Please design the plate that keeps a cable harness in its trough on the outside of a robot's lower arm. The trough is 80 mm wide, 55 deep and runs on past the plate at both ends, so the harness enters and leaves there. Round the plate's middle the arm has a flat machined pad, 226 along the arm by 150 across, with M6 threads at 92 either way along and 60 either way across. The plate has to come off for harness changes. People will step on it when the arm is parked low: take 1 kN in the middle. Brick grit and rain get at it. One per robot, 400 a year.

A flat plate is enough, since the trough gives all the depth the harness needs. I laser-cut it from 3 mm S235 and paint it; there is nothing to bend and no tool to buy.

It measures 220 x 146, which keeps it 3 mm inside the pad's ends and 2 mm inside its sides, so no edge overhangs. Corners have an 8 mm radius. Four 6.6 holes match the threads.

Thickness follows from the boot. The plate rests on the pad at both sides of the 80 mm trough, so 1,000 N in the middle gives 1,000 x 80 / 4 = 20,000 N mm. If only the 70 mm of plate under a heel carries it, 70 x 3² / 6 = 105 mm³, so 190 MPa against a yield of 235.

CAD program (CadQuery, mm):

```python
"""Arm cover."""

import cadquery as cq

CLEARANCE = {3: 3.4, 4: 4.5, 5: 5.5, 6: 6.6, 8: 9, 10: 11, 12: 13.5, 16: 17.5, 20: 22}


def grid(xs, ys):
    return [(x, y) for x in xs for y in ys]


def both(size):
    return -size, size


PANEL_T = 3
ARM_COVER_FIXINGS = grid(both(92), both(60))

result = (
    cq.Workplane("XY")
    .box(220, 146, PANEL_T, centered=(True, True, False))
    .edges("|Z")
    .fillet(8)
    .faces(">Z")
    .workplane(origin=(0, 0, PANEL_T))
    .pushPoints(ARM_COVER_FIXINGS)
    .hole(CLEARANCE[6])
)
```
